This is the fixed foot of a floor-standing welding robot, 400 a year, which carries the turning joint and takes in all cables, in a workshop with dust and splashes (IP54). Heights count from its underside and positions from the turning axis: four M16 bolts on a 320 mm square and two 12 mm dowels 336 mm apart hold it to a stand; a reducer's fixed carrier, with a 160 mm spigot and nine M12 threads on a 132 mm circle, sits at 115 mm; its 250.5 mm case turns between 157 and 175 mm, under a turntable at 175 mm. A 60 mm cable tube rises through the centre, a 232 × 110 mm connector plate stands upright 426 mm behind the axis, and a 26 mm stop block sits 195 mm behind it at 153 mm; the joint brings 3 kN m of tilt and 2.2 kN m of twist at peak, and its used grease must drain to the side.

A stiff hollow body with a well for the reducer and a room for cables suits grey iron, sand-cast round one core. Tilt over a corner pulls one bolt with 3000 / 0.453 ≈ 6.6 kN, little for M16, so stiffness decides more than strength: the foot is 23 mm thick, the deck mostly 20 to 26 mm and the side walls 8 to 11 mm. The well is about 268 mm wide at the top, which leaves the turning case some 9 mm a side.

The carrier screws come from below, so the floor has a 220 mm opening, later closed by a cover. A ring recess under the carrier collects grease, and a channel and a drilled gallery lead it to a plug in the side wall. The connector box reaches back from the body; its roof carries the stop's boss and a 102 × 120 mm window to the cables inside. Sides have 1.5° draft, and faces that are milled carry about 3 mm of stock.

CAD program (CadQuery, mm):

```python
"""Base."""

import math
import cadquery as cq

STOCK = 3
DRAFT = 1.5
LEAD_IN = 0.8
GLAND = 1.4  # a 45 degree gland of so many cords squeezes its O-ring by 18% and is 80% full
RIM_EDGE = 0.4  # the chamfer that breaks the outline of a plate or cover, or the mouth of an open hole
CAST_EDGE = STOCK + 1  # a cast chamfer that is larger than the stock, so that the milled face runs out blunt
PITCH = {4: 0.7, 5: 0.8, 10: 1.5}
TAP_DRILL = {4: 3.3, 5: 4.2, 8: 6.8, 10: 8.5}
TAN_DRAFT = math.tan(math.radians(DRAFT))


def circle(pcd, count, start=0.0):
    angles = [math.radians(start + 360 * k / count) for k in range(count)]
    return [(pcd / 2 * math.cos(a), pcd / 2 * math.sin(a)) for a in angles]


def corners(wide, high):
    return [(a * wide / 2, b * high / 2) for a in (-1, 1) for b in (-1, 1)]


def turn(points):
    """Revolves an (r, z) outline about z."""
    return cq.Workplane("XZ").polyline(points).close().revolve(360, (0, 0, 0), (0, 1, 0))


def rounded(wide, high, r):
    return cq.Sketch().rect(wide, high).vertices().fillet(r)


def slab(wide, high, r, z0, z1, x=0.0, y=0.0, taper=0.0):
    """Extrudes a rectangle with corners of radius r from z0 to z1."""
    return cq.Workplane("XY", origin=(x, y, z0)).placeSketch(rounded(wide, high, r)).extrude(z1 - z0, taper=taper)


def tunnel(wide, z0, z1, y0, y1):
    """A rounded rectangular passage along y."""
    return cq.Workplane("XZ", origin=(0, y1, (z0 + z1) / 2)).placeSketch(rounded(wide, z1 - z0, 8)).extrude(y1 - y0)


def holes(points, d, z0, z1):
    """Upright round holes from z0 to z1."""
    return cq.Workplane("XY", origin=(0, 0, z0)).pushPoints(points).circle(d / 2).extrude(z1 - z0)


def tapped(size, depth):
    """A blind tapped hole, with drilled room under the tap's tip."""
    r, core, end = size / 2, TAP_DRILL[size] / 2, -depth - 2 * PITCH[size]
    return turn([(0, 0), (r, 0), (r, -depth), (core, -depth), (core, end), (0, end - core * math.tan(math.radians(20)))])


def placed(tool, plane, points):
    """Copies of a tool at points of a plane."""
    return cq.Workplane(plane).pushPoints(points).eachpoint(lambda loc: tool.val().moved(loc), True)


STOP_D = 26
STOP_H = 19
STOP_SPIGOT = 10

FOOT, FOOT_T, FOOT_HOLES = 380, 23, 320
BODY, BODY_R, BODY_H, BASE_WALL = 292, 70, 171, 8
DECK_Z, DECK_UNDER, CARRIER_Z, FLOOR_Z, CARRIER_BOSS = 112, 89, 115, 16, 176
BOX_W, BOX_H, BOX_Y, BOX_UNDER = 240, 116, 426, 1.5
FLOOR_HOLE, FLOOR_COVER, FLOOR_RECESS = 220, 250, 8
DISC_Z = 175  # the turntable's underside
BASE_DOWEL = 12
STOP_R1 = 195
BUFFER_1_Z = DISC_Z - STOP_H - 3
MOUTH_W, MOUTH_H = 208, 86
SERVICE_X, SERVICE_Y, SERVICE_Z = 53, 303, BOX_H + 2
SERVICE_W, SERVICE_L, SERVICE_RIM = 102, 120, 11
SERVICE_SCREWS = [(SERVICE_X + a * (SERVICE_W + SERVICE_RIM) / 2, SERVICE_Y + b * (SERVICE_L + SERVICE_RIM) / 2)
                  for a in (-1, 0, 1) for b in (-1, 0, 1) if a or b]
TRUNK_CLIPS = [(SERVICE_X + x, 252) for x in (-34, 0, 34)]
TUBE_D = 60
OUTPUT_D = 160  # the reducer's output flange

# The casting's outside
skin = (
    slab(FOOT, FOOT, 30, BOX_UNDER, FOOT_T, taper=DRAFT)
    .union(slab(FOOT, FOOT, 30, BOX_UNDER, 0, taper=DRAFT))
    .faces(">Z").edges().fillet(2)
    .union(slab(BODY, BODY, BODY_R, FOOT_T, BODY_H, taper=DRAFT))
)
reach = BODY / 2 + 1
skin = skin.edges(cq.selectors.BoxSelector((-reach, -reach, FOOT_T - 0.1), (reach, reach, FOOT_T + 0.1))).fillet(5)

# Connector box, with its milled end
side, end, corner = BOX_W / 2 + 3, BOX_Y + 5.5, 7
box = (
    cq.Workplane("XY", origin=(0, 0, BOX_UNDER))
    .polyline([(-side, 0), (side, 0), (side, end - corner), (side - corner, end), (corner - side, end), (-side, end - corner)])
    .close()
    .extrude(BOX_H - BOX_UNDER, taper=DRAFT)
    .faces(">Z").edges("not <Y").fillet(5)
    .cut(cq.Workplane("XY", origin=(0, BOX_Y, 0)).box(300, 20, 300, centered=(True, False, True)))
)

# Service cover pad, milled down to its seat
service_pad = (
    slab(SERVICE_W + 2 * SERVICE_RIM + 3, SERVICE_L + 2 * SERVICE_RIM + 3, 7.5, SERVICE_Z - 8, SERVICE_Z + STOCK, SERVICE_X, SERVICE_Y, taper=DRAFT)
    .faces(">Z").edges().chamfer(CAST_EDGE)
    .cut(cq.Workplane("XY", origin=(SERVICE_X, SERVICE_Y, SERVICE_Z)).box(200, 200, 10, centered=(True, True, False)))
)

# Stop boss
edge = CAST_EDGE - STOCK
stop_boss = turn([
    (0, BOX_H - 1), (28 + (BUFFER_1_Z - edge - BOX_H + 1) * TAN_DRAFT, BOX_H - 1),
    (28, BUFFER_1_Z - edge), (28 - edge, BUFFER_1_Z), (0, BUFFER_1_Z),
]).translate((0, STOP_R1, 0))

skin = skin.union(box).union(service_pad).union(stop_boss)

# Well above the deck
inside = BODY - 2 * BASE_WALL - 2 * (BODY_H - FOOT_T) * TAN_DRAFT
skin = skin.cut(slab(inside, inside, BODY_R - 12, BODY_H, DECK_Z, taper=DRAFT))
skin = skin.edges(cq.selectors.BoxSelector((-inside / 2, -inside / 2, DECK_Z - 0.1), (inside / 2, inside / 2, DECK_Z + 0.1))).fillet(5)

# Carrier boss
boss_top = CARRIER_Z + 3
skin = skin.union(turn([
    (0, DECK_Z), (CARRIER_BOSS / 2 + (boss_top + STOCK - DECK_Z) * TAN_DRAFT, DECK_Z),
    (CARRIER_BOSS / 2 + STOCK * TAN_DRAFT, boss_top), (0, boss_top),
]))
skin = skin.edges().filter(
    lambda e: e.geomType() == "CIRCLE" and abs(e.Center().z - DECK_Z) < 0.1 and CARRIER_BOSS < 2 * e.radius() < CARRIER_BOSS + 2
).fillet(4)

# The room inside
room_w = BOX_W - 2 * BASE_WALL
room_end = BOX_Y - 18
hollow = BODY - 2 * BASE_WALL - 2
room = (
    slab(hollow, hollow, BODY_R - BASE_WALL, FLOOR_Z, DECK_UNDER + 3, taper=DRAFT)
    .faces(">Z").edges().fillet(6)
    .union(tunnel(room_w, FLOOR_Z, DECK_UNDER + 3, 100, room_end))
    .union(tunnel(room_w, BASE_WALL, 60, FOOT / 2, room_end))
    .union(tunnel(room_w, 60, BOX_H - BASE_WALL, STOP_R1 + 25, room_end))
    .union(tunnel(MOUTH_W, (BOX_H - MOUTH_H) / 2, (BOX_H + MOUTH_H) / 2, BOX_Y - 25, BOX_Y + 1))
    .cut(turn([(0, DECK_UNDER), (CARRIER_BOSS / 2 - 2, DECK_UNDER), (CARRIER_BOSS / 2 + 6, DECK_UNDER + 4), (0, DECK_UNDER + 4)]))
    .union(holes([(0, 0)], FLOOR_HOLE, -1, FLOOR_Z + 1))
)
base = skin.cut(room)

# Floor cover recess and screws
base = base.cut(holes([(0, 0)], FLOOR_COVER + 2, 0, FLOOR_RECESS))
base = base.cut(holes(circle(236, 6), 4, FLOOR_RECESS, FLOOR_Z))

# Cable tube seat, grease recess and carrier seat
gland = GLAND * 1.5
base = base.cut(turn([
    (0, DECK_UNDER), (TUBE_D / 2 + gland, DECK_UNDER), (TUBE_D / 2, DECK_UNDER + gland), (TUBE_D / 2, CARRIER_Z - 3),
    (54, CARRIER_Z - 3), (54, CARRIER_Z), (OUTPUT_D / 2, CARRIER_Z),
    (OUTPUT_D / 2, boss_top - LEAD_IN), (OUTPUT_D / 2 + LEAD_IN, boss_top), (0, boss_top),
]))

# Carrier screws, and holes that hold the casting on the mill
base = base.cut(holes(circle(132, 9, 20), 13.5, DECK_UNDER, CARRIER_Z))
base = base.cut(holes(circle(200, 4, 45), 8, DECK_UNDER, DECK_Z))

# Cable tube screws and earth screw, from under the deck
underside = cq.Plane(origin=(0, 0, DECK_UNDER), xDir=(1, 0, 0), normal=(0, 0, -1))
base = base.cut(placed(tapped(5, 12), underside, circle(76, 4, 45)))
base = base.cut(placed(tapped(5, 11), underside, circle(136, 1, 280)))

# Grease channel, plug flat and gallery
OUTLET_1_X, OUTLET_1_Z = BODY / 2 - 4.5, (DECK_Z + DECK_UNDER + STOCK) / 2
CHANNEL_1_Z, CHANNEL_1_X = 97, (48, 74)
base = base.cut(slab(CHANNEL_1_X[1] - CHANNEL_1_X[0], 12, 5, CHANNEL_1_Z, boss_top + STOCK, x=sum(CHANNEL_1_X) / 2))
base = base.cut(slab(22, 36, 10, OUTLET_1_Z - 10, BODY_H + 1, x=OUTLET_1_X + 11))
gallery_r, gallery_l = TAP_DRILL[8] / 2, OUTLET_1_X - CHANNEL_1_X[1] + 4
base = base.cut(
    cq.Workplane("XZ", origin=(OUTLET_1_X, 0, OUTLET_1_Z))
    .polyline([(0, 0), (0, 4), (-10, 4), (-10, gallery_r), (-gallery_l, gallery_r), (-gallery_l - gallery_r * math.tan(math.radians(31)), 0)])
    .close()
    .revolve(360, (0, 0, 0), (1, 0, 0))
)

# Base bolts
base = base.cut(holes(corners(FOOT_HOLES, FOOT_HOLES), 17.5, 0, FOOT_T))
base = base.cut(holes(corners(FOOT_HOLES, FOOT_HOLES), 32, FOOT_T - 2, FOOT_T))

# four M12 eye bolts, DIN 580, 54 across, turn 6 clear of the wall and of the base bolts
lifting_eye = turn([
    (0, 0), (6, 0), (6, FOOT_T - 2 - RIM_EDGE), (6 + RIM_EDGE, FOOT_T - 2),
    (16, FOOT_T - 2), (16, FOOT_T - RIM_EDGE), (16 + RIM_EDGE, FOOT_T), (0, FOOT_T),
])
base = base.cut(placed(lifting_eye, "XY", corners(342, 232)))

# A dowel that only clocks stands in a short slot, which points to the first dowel
base = base.cut(holes([(168, 0)], BASE_DOWEL, 0, FOOT_T))
base = base.cut(slab(BASE_DOWEL + 2.4, BASE_DOWEL + 0.02, BASE_DOWEL / 2, 0, 18, x=-168))

# The flat where the runner is milled off
base = base.cut(slab(20.2, 54, 10, -1, BOX_UNDER + 15, x=FOOT / 2 - 1 + 10.1))

# A block stands in a socket, which takes the shear off its screw
base = base.cut(holes([(0, STOP_R1)], STOP_D, BUFFER_1_Z - STOP_SPIGOT, BUFFER_1_Z))
base = base.cut(tapped(10, 15).translate((0, STOP_R1, BUFFER_1_Z - STOP_SPIGOT)))

# Service window and screws
base = base.cut(slab(SERVICE_W, SERVICE_L, 10, SERVICE_Z - 12, SERVICE_Z, SERVICE_X, SERVICE_Y))
base = base.cut(holes(SERVICE_SCREWS, 4, SERVICE_Z - 12, SERVICE_Z))

# Socket clip screws
base = base.cut(holes(TRUNK_CLIPS, 4, BOX_UNDER, BASE_WALL))

# Connector plate screws
panel = cq.Plane(origin=(0, BOX_Y, BOX_H / 2), xDir=(1, 0, 0), normal=(0, 1, 0))
base = base.cut(placed(tapped(4, 10), panel, [(x, y) for x in (-110, 0, 110) for y in (-49, 49)]))

result = base
```
